The front of an oven's control column carries every instrument that the operator uses. It also forms the front edge of a service opening in the column's right side. x runs right from the column's left edge, heights are from the room floor.

- Column: 170 mm wide, from the floor sheet at 101.5 to the roof at 1299.
- At x 85: vacuum gauge, case 63 mm, at 1190; controller, cut-out 92 × 92, at 1000; two valves with M36 necks at 670 and 550, about 2 kg each with fittings.
- At height 278: thermostat at x 62, with a 6 mm spindle and M4 screws 14 mm to either side; rocker switch at x 125, cut-out 28.5 × 22.
- The service opening begins 25 mm behind the front face. Its panel is 18 mm deep, lies flush with the column's side and needs a gap of 2 mm.
- Surface at most 60 °C, room 5 to 40 °C.
- 150 a year.

I make face, corner and opening edge from one sheet of DC01, 1.5 mm thick, with two folds. The face is 170 wide. The side runs back 25 mm to the service opening, and a return of 20 mm goes inward from there. That return is deeper than the 18 mm panel, so it hides the panel's edge, and it stiffens the long side of the opening.

All cut-outs are made by laser in the flat sheet, so their positions do not depend on the folds. The gauge has a 64 mm hole, 1 mm over its case. The valve necks pass through 36.5 mm holes, and a nut in front can clamp the sheet against the body behind. The thermostat needs a 10 mm hole for its spindle and two of 4.5 for its screws.

Controller and rocker get the cut-outs that their makers ask for. White powder coating follows after the column is welded to its neighbours.

The part in FreeCAD (millimetres):

```python
"""Control column.

x = 0 is the cabinet's left side, so the column's left edge lies at x = 948.
y = 0 is the cabinet's front, 90 before the column's face; z = 0 is the room floor.
"""

import FreeCAD as App
import Part
from FreeCAD import Vector

T = 1.5  # sheets that carry
COVER_T = 1
CLEAR = {4: 4.5, 4.2: 5, 5: 5.5, 6: 6.6, 8: 9}
WIDTH, DEPTH, HEIGHT = 1118, 880, 1200
FRONT_W = 948  # front surround and door
STEP = 90  # the control column stands back
Z0 = 100  # height of the casters
Z1 = Z0 + HEIGHT
WALL_Z = (Z0 + T, Z1 - COVER_T)
COLUMN_X = (FRONT_W + WIDTH) / 2
PANEL_MARGIN = 25
REVEAL = 20
JAMBS = (STEP + PANEL_MARGIN, DEPTH - PANEL_MARGIN)
GAUGE_Z, CONTROLLER_Z, VENT_Z, VACUUM_Z, SWITCH_Z = 1190, 1000, 670, 550, 278
DIAL_X, SWITCH_X, DIAL_SCREWS = 1010, 1073, 14
SWITCH_CUT, CONTROLLER_CUT, GAUGE_D = (28.5, 22), 92, 63
NECK = (36, 1.5)


def round_hole(x, z, radius):
    """A cutter through the front sheet."""
    return Part.makeCylinder(radius, T, Vector(x, STEP, z), Vector(0, 1, 0))


def square_hole(x, z, width, height):
    """A cutter through the front sheet, centred on x and z."""
    return Part.makeBox(width, T, height, Vector(x - width / 2, STEP, z - height / 2))


# folded sheet
section = [
    (FRONT_W, STEP),
    (WIDTH, STEP),
    (WIDTH, JAMBS[0]),
    (WIDTH - REVEAL, JAMBS[0]),
    (WIDTH - REVEAL, JAMBS[0] - T),
    (WIDTH - T, JAMBS[0] - T),
    (WIDTH - T, STEP + T),
    (FRONT_W, STEP + T),
]
points = [Vector(x, y, WALL_Z[0]) for x, y in section]
height = WALL_Z[1] - WALL_Z[0]
column = Part.Face(Part.makePolygon(points + points[:1])).extrude(Vector(0, 0, height))

# bends: outer and inner radius
for x, radius in ((WIDTH, 2 * T), (WIDTH - T, T)):
    bends = [
        e for e in column.Edges
        if abs(e.Length - height) < 1e-3 and abs(e.CenterOfMass.x - x) < 1e-3
    ]
    column = column.makeFillet(radius, bends)

holes = [
    round_hole(COLUMN_X, GAUGE_Z, GAUGE_D / 2 + 0.5),
    square_hole(COLUMN_X, CONTROLLER_Z, CONTROLLER_CUT, CONTROLLER_CUT),  # 1/4 DIN cut-out
    round_hole(COLUMN_X, VENT_Z, NECK[0] / 2 + 0.25),
    round_hole(COLUMN_X, VACUUM_Z, NECK[0] / 2 + 0.25),
    round_hole(DIAL_X, SWITCH_Z, 5),
    round_hole(DIAL_X - DIAL_SCREWS, SWITCH_Z, CLEAR[4] / 2),
    round_hole(DIAL_X + DIAL_SCREWS, SWITCH_Z, CLEAR[4] / 2),
    square_hole(SWITCH_X, SWITCH_Z, *SWITCH_CUT),
]
column = column.cut(holes)

result = column
Part.show(result)
```
